400 of these links are needed a year, two for each sewer crawler, where they keep the camera level while a lift raises it. Each joins two pivots 220 mm apart, with 6 mm pins in plain bushes of 8 mm outside diameter. A driven link runs parallel in the same plane, and with the lift folded its edge comes as close as 10 mm to the line through the pivots. On the right-hand side a 5 mm cable is clipped to the outer face with M3 screws at 45, 100 and 155 mm from the rear pivot. When the crawler drives its camera into an obstacle, each link carries about 180 N along its length; it works wet and in grit.

A flat strut with two eyes is a laser part, and 304 needs no coating that the clips or bushes could wear through.

The parallel link leaves 10 mm beside the line of the pivots. A width of 16 mm uses 8 of them and keeps 2 mm clear. It also leaves 4 mm of metal round each 8 mm eye.

At 5 mm thick the link would buckle sideways only at π² × 193,000 × 167 / 220² = 6.6 kN, far above 180 N. The thickness serves the clips: it gives an M3 screw up to ten turns of thread, so no nuts are needed on the inner side.

The laser cuts the outline; the eyes are then reamed for the bushes and the three clip holes tapped in one jig. The left link has the same holes and leaves them empty, so there is one part to stock.

The model, in build123d:

```python
"""Upper link."""

import math
from functools import cache
from build123d import *

LINK_L = 220
LINK_W = 16
LINK_T = 5
PIVOT_BUSH = 8
LINK_CLIPS = (45, 100, 155)


def polar(radius, angle, centre=(0, 0)):
    return centre[0] + radius * math.cos(math.radians(angle)), centre[1] + radius * math.sin(math.radians(angle))


def top_face(z):
    return Plane.XY.offset(z)


def on(plane, points=((0, 0),)):
    """Places on a face, by the piece's two other coordinates, each looking out of the face."""
    flip = 1 if plane.y_dir.dot(Vector(1, 1, 1)) > 0 else -1
    return [plane.location * Pos(u, flip * v) for u, v in points]


def half_section(*points):
    """A face in the XZ plane through (radius, z) corners; a third number chamfers the corner, or rounds it if negative."""
    path, edges = [Vector(p[0], 0, p[1]) for p in points], []
    ends = []
    for k, (here, point) in enumerate(zip(path, points)):
        size = point[2] if len(point) > 2 else 0
        back, ahead = (path[k - 1] - here).normalized(), (path[(k + 1) % len(path)] - here).normalized()
        half = math.radians(back.get_angle(ahead)) / 2
        leg = size if size >= 0 else -size / math.tan(half)
        ends.append((here + back * leg, here + ahead * leg))
        if size > 0:
            edges.append(Edge.make_line(*ends[-1]))
        elif size < 0:
            crown = here + (back + ahead).normalized() * (-size / math.sin(half) + size)
            edges.append(Edge.make_three_point_arc(ends[-1][0], crown, ends[-1][1]))
    edges += [Edge.make_line(ends[k - 1][1], ends[k][0]) for k in range(len(ends))]
    return Face(Wire.combine(edges)[0])


def hole(places, *steps):
    """Cuts a round hole at each place, through (diameter, depth) corners from its mouth down."""
    outline = [(0, 0), *((d / 2, -depth) for d, depth in steps)]
    tool = Solid.revolve(half_section(*outline, *([(0, outline[-1][1])] if outline[-1][0] else [])), 360, Axis.Z)
    add([at * tool for at in places], mode=Mode.SUBTRACT)


def drilled(places, d, depth):
    hole(places, (d, 0), (d, depth))


def lever(length, near, far):
    """The outline round two eyes of these diameters, the first at the origin and the second on x."""
    slope = math.degrees(math.acos((near - far) / (2 * length)))
    with BuildSketch() as outline:
        Circle(near / 2)
        with Locations((length, 0)):
            Circle(far / 2)
        Polygon(polar(near / 2, -slope), polar(far / 2, -slope, (length, 0)), polar(far / 2, slope, (length, 0)), polar(near / 2, slope), align=None)
    return outline.sketch


def link(outline, thickness, *holes):
    with BuildPart() as plate:
        extrude(outline, amount=thickness)
        for x, d in holes:
            drilled(on(top_face(thickness), [(x, 0)]), d, thickness)
    return plate.part


@cache
def make_upper_link():
    return link(lever(LINK_L, LINK_W, LINK_W), LINK_T, (0, PIVOT_BUSH), (LINK_L, PIVOT_BUSH), *[(x, 3) for x in LINK_CLIPS])


result = make_upper_link()
```
